In a hub motor's rotor, this ring holds 46 magnets and closes the magnetic circuit behind them. The magnets are 25 mm long and 3 mm thick with their glue, and their inner faces must lie on a 251.2 mm circle; outside, an aluminium rim has a 265 mm bore with a stop 12.5 mm to the left of the middle plane, and a cover's spigot comes in from the right as far as 14 mm from that plane. The ring must pass 100 N m to the rim when the motor is hot as well as cold, and 1,000 are made each year.

Magnetic flux from half of each pole has to run along the ring, so it must be steel. The space between magnets and rim, once the shrink fit has opened the rim, gives a wall of 4.0 mm. With a 17.3 mm pole pitch and about 0.7 T in the air gap, the steel sees 0.7 × 8.7 / 4.0 = 1.5 T, which mild steel can carry.

The outside is 265.3 mm, a 0.3 mm shrink fit. Aluminium grows faster than steel, by about 0.003 mm per degree at this diameter, so the grip of a 0.1 mm fit is gone some 34 degrees above room temperature, and such a ring slips in a hot motor. A knurl does not drive after that: its crests sink into the rim by 0.05 mm at most, and the same growth lifts them out. At 100 °C the 0.3 mm fit leaves 0.3 − 80 × 0.003 = 0.06 mm, a pressure of about 0.7 MPa, which at a friction of 0.15 holds some 300 N m. I turn the outside plain, because sinking crests could use up the 0.03 mm a side that is left.

The 100 N m takes 0.02 mm of that fit, and a rim bored 0.05 mm over size would leave only 0.01 mm. So 0.3 mm is the least fit: I turn the outside to between 265.3 and 265.35 mm, and ask the rim's designer for a bore between 264.95 and 265 mm. Heated to 120 °C, the rim opens by over 0.5 mm and the ring drops in.

The fit closes the ring and opens the rim by about 0.15 mm each. I therefore turn the ring's bore to 257.35 mm, which closes to the 257.2 mm that the magnets need. I also ask the rim's designer to bore both seats for the covers to 265.3 mm after the shrink, and the covers' designer to make the spigots 0.3 mm larger across to suit.

I turn the ring from tube and do the bore and the outside in one chucking, so that they are concentric. It is 26 mm long. At the right end a lip 1 mm thick and 1.5 mm high gives every magnet the same stop, and the lip stays 0.5 mm short of the cover.

CAD program (CadQuery, mm):

```python
"""Back ring. Its axis is z; z = 0 is the middle plane, and +z points to the right."""

import cadquery as cq

LEAD_IN = 0.5
SHELL_BORE_D = 265
LEDGE_T, LEDGE_H = 1, 1.5  # the rim's stop for the back ring, and the back ring's for the magnets
STATOR_D = 250
STACK = 25
AIR_GAP = 0.6
MAGNET_T = 3
PRESS_FIT = 0.3  # on a plain outside; 0.06 of it is left at 100 degrees
BORE_CLOSING = 0.15  # by the shrink
BACK_RING_BORE_D = STATOR_D + 2 * (AIR_GAP + MAGNET_T) + BORE_CLOSING  # as turned


def turned(profile):
    """A profile of (r, z) corners, revolved about z."""
    return cq.Workplane("XZ").polyline(profile).close().revolve(360, (0, 0), (0, 1))


outer, bore, half = (SHELL_BORE_D + PRESS_FIT) / 2, BACK_RING_BORE_D / 2, STACK / 2

result = turned([
    (bore + LEAD_IN, -half),
    (outer - LEAD_IN, -half),
    (outer, LEAD_IN - half),
    (outer, half + LEDGE_T - LEAD_IN),
    (outer - LEAD_IN, half + LEDGE_T),
    (bore - LEDGE_H, half + LEDGE_T),
    (bore - LEDGE_H, half),
    (bore, half),
    (bore, LEAD_IN - half),
])
```
